The pusher bridge needs support at mid length, where no post can stand beneath it. An upright rises beside it instead, and your arm reaches from the upright to the beam. There is one on each side: sixty a year.

Datum: the beam's web, on its open side, at your arm's axis. The beam is a channel, cold formed from 8 mm, with bends of about 10 mm radius inside. Its flanges reach out 62 mm, the upper one 52 mm above your axis and the lower one 112 mm below. The upright is 100 mm square tube with a 4 mm wall; its centre is 602 mm from the web, and it comes from below. Its top can be cut to suit your joint, but keep the corner closed against dust.

The arm takes 1 kN down from the carriage and 1.1 kN sideways along the beam when the pusher starts. Both joints may be permanent.

Load comes down and sideways, so a square tube suits better than a flat or a channel. I match the upright: 100 × 100 × 4 mm in S235. It goes in between the beam's flanges with 2 mm above it, to butt on the web, where its sides and underside can be welded; on top the weld runs along the upper flange's edge. A plain square end wouldn't reach the web: the beam's upper bend would stop the tube's top edge about 4 mm short. The bend begins 8 mm below the tube's top, so that edge has a bevel of 8 mm at 45°.

At the other end both tubes are cut at 45° and meet in a mitre. That closes the corner without a cap plate. The arm is 652 mm along its top, bevel included, and 552 mm underneath.

At the corner, 602 mm from the web, the carriage's weight gives 0.60 kNm and the push 0.66 kNm. With about 45,000 mm³ each way that is 13 + 15 = 28 MPa. One square cut with its bevel and one mitre are all the work, and as the section is symmetrical one piece serves both sides.

CAD program (CadQuery, mm):

```python
"""Bridge stay arm. The origin is the brief's datum; z runs from the web out along the arm, and +y is up."""

import cadquery as cq

TUBE_100 = {"type": "box", "w": 100, "h": 100, "wall": 4, "r": 8}
CHANNEL_180 = {"type": "channel", "w": 180, "h": 70, "wall": 8}  # the channels are cold formed; their corners are drawn sharp
CHANNEL_160 = {"type": "channel", "w": 160, "h": 65, "wall": 8}
TOWER_X = 970
TIE_X = TOWER_X - CHANNEL_160["h"]
TIE_GAUGE = 35
BRIDGE_X = 400
BRIDGE_WEB_X = BRIDGE_X - CHANNEL_180["h"]
PROP_X = TIE_X + TIE_GAUGE
ARM_BEVEL = 8  # clears the bend under the beam's upper flange


def bar(section, length):
    """A length of box section along z, from the origin."""
    w, h, wall, r = section["w"], section["h"], section["wall"], section["r"]
    centered = (True, True, False)
    bore = (
        cq.Workplane("XY")
        .box(w - 2 * wall, h - 2 * wall, length, centered=centered)
        .edges("|Z")
        .fillet(r - wall)
    )
    return cq.Workplane("XY").box(w, h, length, centered=centered).edges("|Z").fillet(r).cut(bore)


corner = PROP_X - BRIDGE_WEB_X - CHANNEL_180["wall"]
h = TUBE_100["h"]

# side view of the saw cuts, drawn wider than the tube
side = (
    cq.Workplane("YZ")
    .polyline(
        [
            (-h, 0),
            (h / 2 - ARM_BEVEL, 0),
            (h, h / 2 + ARM_BEVEL),  # takes off only the top edge of the square end
            (h, corner + h),
            (-h, corner - h),
        ]
    )
    .close()
    .extrude(TUBE_100["w"], both=True)
)

result = bar(TUBE_100, corner + TUBE_100["w"]).intersect(side)
```
